Job: on a servo's shaft, push down the tail of a lever that lifts a drawing robot's pen, and leave the lever free while the pen draws.

- Servo shaft: 21-tooth spline, 4.8 mm across and 3 mm long, with an M2 thread in its end.
- Lever tail: a rounded acetal crest 3 mm wide, square to the shaft and 4.7 mm below its axis at rest. It starts 1.7 mm short of the shaft's end, and moves to 0.3 mm beyond it as it is pushed down.
- At 0° there must be 0.7 mm of free space over the crest. At 140° the crest must be 2.1 mm lower.
- Up to 17 N on the crest when a pen is pushed in; the servo gives 50 N mm.
- Runs dry; 1,500 a year.

A round disc set off its shaft gives a smooth push with no profile to cut. The free space and the stroke add up to 2.8 mm. An offset of 1.6 mm gives 1.6 × (1 - cos 140°) = 2.83 mm. With a diameter of 11.2 mm, the disc's underside lies 5.6 - 1.6 = 4.0 mm below the axis at 0°, which leaves the 0.7 mm gap.

At worst the crest's 17 N acts on a 1.6 mm arm: 27 N mm, about half of what the servo gives.

Acetal slides dry on the lever, and moulding forms the fine spline in one shot. The lever is acetal too, a pair that wears faster than acetal on steel, but the 17 N comes only while the cam stands still. The spline is 2.8 mm deep. Beyond it, a 0.9 mm web takes the M2 screw and widens the track, so that the crest stays on the disc as it moves outward. The wall beside the spline is 1.6 mm at its thinnest, and 0.8 mm at the servo's side, where the rim has a 0.8 mm chamfer.

The part in build123d (millimetres):

```python
"""Lift cam. The origin lies on the shaft's axis at the servo's side, z points to the shaft's end, and at 0° -y points up, away from the lever."""

import math
from build123d import *

SCREW = 2.2
CAM_D = 11.2
CAM_THROW = 1.6
CAM_T = 2.8
CAM_WEB = 0.9
SPLINE_D = 4.8
SPLINE_TEETH = 21
UP = Align.CENTER, Align.CENTER, Align.MIN
CUT = Mode.SUBTRACT


def peg(d, start, end, on=Plane.XY, at=((0, 0),), mode=Mode.ADD):
    """Cylinders along a plane's normal, from start to end."""
    with Locations(*[on.location * Pos(x, y, start) for x, y in at]):
        Cylinder(d / 2, end - start, align=UP, mode=mode)


def polygon(points, on=Plane.XY):
    return Face(Wire.make_polygon([on.from_local_coords((u, v, 0)) for u, v in points]))


def spline_teeth(grow=0.0):
    """Corners of the servo's 21-tooth spline."""
    return [((SPLINE_D / 2 - 0.25 * (k % 2) + grow) * math.cos(a), (SPLINE_D / 2 - 0.25 * (k % 2) + grow) * math.sin(a)) for k in range(2 * SPLINE_TEETH) for a in [k * math.pi / SPLINE_TEETH]]


with BuildPart() as cam:
    peg(CAM_D, 0, CAM_T + CAM_WEB, at=[(0, -CAM_THROW)])
    chamfer(cam.edges().filter_by(GeomType.CIRCLE).sort_by(Axis.Z)[0], 0.8)
    extrude(polygon(spline_teeth(0.01)), amount=CAM_T, dir=(0, 0, 1), mode=CUT)  # 21-tooth servo spline
    peg(SCREW, CAM_T, CAM_T + CAM_WEB, mode=CUT)  # M2

result = cam.part
```
